- Holds one end of an upright hinge axis for a side hatch; the hatch turns between two such parts, one above and one below it.
- Datum: the hinge axis.
- Body side panel: 1.5 mm steel, its inner face 11.5 mm outward from the axis. The opening's edge is 3 mm beyond the end of the hatch.
- Hatch: a level flange with a 1.6 mm plastic washer on it.
- Hinge pin: a shoulder screw, 6 mm shoulder, head 10 mm across, put in from the side away from the hatch.
- Load: the 2 kg hatch, plus 100 N from someone leaning on it, at worst on the free edge of the open hatch, 452 mm from the axis. The lower part takes all the weight; the overhang also loads both parts sideways, and they are 344 mm apart.
- Motion: 108 degrees, by hand, a few times a week.
- No fixing may show outside. Outdoors, painted. 80 a year.

One leg has to lie on the body side and the other has to carry the pin, so an angle is enough. I laser-cut it from 2 mm S235 and fold it once with a 2 mm inside radius. The upright leg is welded to the panel's inner face, where nothing shows.

The level leg reaches 12 mm past the hinge axis and has a 6.2 mm hole for the shoulder. The bend ends 7.5 mm from the axis, so the 10 mm screw head sits flat with 2.5 mm to spare.

The lower tab carries about 120 N at 11.5 mm from the panel. With a width of 36 mm the bending stress from this weight is 1,380 ÷ 24 = 58 MPa. The open hatch, whose own weight acts 205 mm from the axis, also pulls the tab away from the panel with (100 × 452 + 20 × 205) ÷ 344 = 143 N. Where the upright leg meets the panel, 3 mm from that pull, this adds 430 N mm, and the stress is 1,810 ÷ 24 = 75 MPa, well under the 235 MPa of S235. For that the weld has to run right up to the bend. The upright leg is 24 mm tall, which puts almost all of it on the panel beyond the opening's edge and gives a long weld on thin sheet.

The model, in build123d:

```python
"""Hatch tab. An angle on the flank's inner face, drawn about the pivot."""

from build123d import *

UP = (0, 0, 1)
HALF = 510
SKIN = 1.5
BEND_R = 2
INNER = HALF - SKIN
HATCH_PIVOT = (-612, 497)
TAB_T = 2


def beside(points, d):
    """The polyline moved d to its left, with mitred corners."""
    corners = [Vector(p) for p in points]
    normals = [Vector(UP).cross((b - a).normalized()) for a, b in zip(corners, corners[1:])]
    normals = [normals[0], *normals, normals[-1]]
    return [tuple(p + (a + b) * (d / (1 + a.dot(b))))[:2] for p, a, b in zip(corners, normals, normals[1:])]


def bent(points, t=SKIN, r=BEND_R):
    """The section of a sheet of thickness t that lies to the left of a polyline, bent with the inside radius r."""
    corners = [Vector(p) for p in points]
    left = [(b - a).cross(c - b).Z > 0 for a, b, c in zip(corners, corners[1:], corners[2:])]
    near = zip(points, [0, *(r + t * turn for turn in left), 0])
    far = zip(beside(points, t), [0, *(r + t * (not turn) for turn in left), 0])
    return [(*p, radius) for p, radius in [*near, *reversed(list(far))]]


def outline(points, holes=(), plane=Plane.XY):
    """A polygon; a third number rounds that corner, or chamfers it if negative. Holes are (x, y, diameter)."""
    with BuildSketch(plane) as sketch:
        Polygon(*[p[:2] for p in points], align=None)
        for x, y, size in (p for p in points if len(p) > 2 and p[2]):
            corner = sketch.vertices().sort_by_distance((x, y, 0))[0]
            fillet(corner, size) if size > 0 else chamfer(corner, -size)
        for x, y, d in holes:
            with Locations((x, y)):
                Circle(d / 2, mode=Mode.SUBTRACT)
    return sketch.sketch


flank = HATCH_PIVOT[1] - INNER
with BuildPart() as part:
    extrude(outline(bent([(flank, 24), (flank, 0), (12, 0)], TAB_T), plane=Plane.YZ), 18, both=True)
    with Locations((0, 0, TAB_T)):
        Hole(3.1)

result = part.part
```
